The plastic roof of an open shuttle spans about a metre between two steel rails and sags without help. This part supports it from below and ties the rails together.

Heights are from the rails' centreline, widths from the vehicle's middle.
- The rails are 40 mm square tube, with inner faces 495 mm out on each side.
- The roof skin's underside is at 145 mm, flat to about 230 mm out, and falls away beyond.
- A felt strip, 300 x 20 x 2 mm, lies between part and skin, because the skin slides as it warms.
- Snow or a leaning hand: 500 N in the middle.
- Riders sit below, so headroom matters.
- 200 a year.

A straight bar at rail height would leave more than 120 mm of air under the skin and take headroom from the middle. I bend the bar up to the roof instead.

It is 25 x 25 x 1.5 mm mild steel tube. A square section gives the felt a flat seat, which round tube would not. The ends run level from the rails, then rise 130.5 mm to a flat top. After the bends that top is straight for about 336 mm, enough for the 300 mm strip. With half the tube and 2 mm of felt, it just reaches the skin at 145 mm.

All four bends have an 80 mm radius, a little over three tube widths, and are made over a mandrel so that the thin walls don't fold.

Taken as a simple beam, 500 N over 990 mm gives 124 N m, and on 970 mm³ that is 128 MPa. The ends are welded to the rails.

The part in CadQuery (millimetres):

```python
"""Roof bow. Here z is the height above the ground; the rails' centreline lies at z = 1652."""

import cadquery as cq

SKIN = 3
PILLAR_X = 515


def bent(points, radius, size, wall):
    """Square tube bent through corner points, starting along +x."""
    path = cq.Workplane(obj=cq.Wire.makePolygon([cq.Vector(*p) for p in points]).fillet(radius))

    def bar(inset):
        side = size - 2 * inset
        profile = cq.Sketch().rect(side, side).vertices().fillet(2 * wall - inset).reset()
        return cq.Workplane("YZ", origin=points[0]).placeSketch(profile).sweep(path)

    return bar(0).cut(bar(wall))


ROOF_TOP = 1800
BOW_PAD_T = 2
ROOF_RAIL_Z = 1652
BOW_Z = ROOF_TOP - SKIN - BOW_PAD_T - 12.5
ROOF_BOW = dict(
    points=[
        (-(PILLAR_X - 20), 0, ROOF_RAIL_Z),
        (-410, 0, ROOF_RAIL_Z),
        (-190, 0, BOW_Z),
        (190, 0, BOW_Z),
        (410, 0, ROOF_RAIL_Z),
        (PILLAR_X - 20, 0, ROOF_RAIL_Z),
    ],
    radius=80,
    size=25,
    wall=1.5,
)

result = bent(**ROOF_BOW)
```
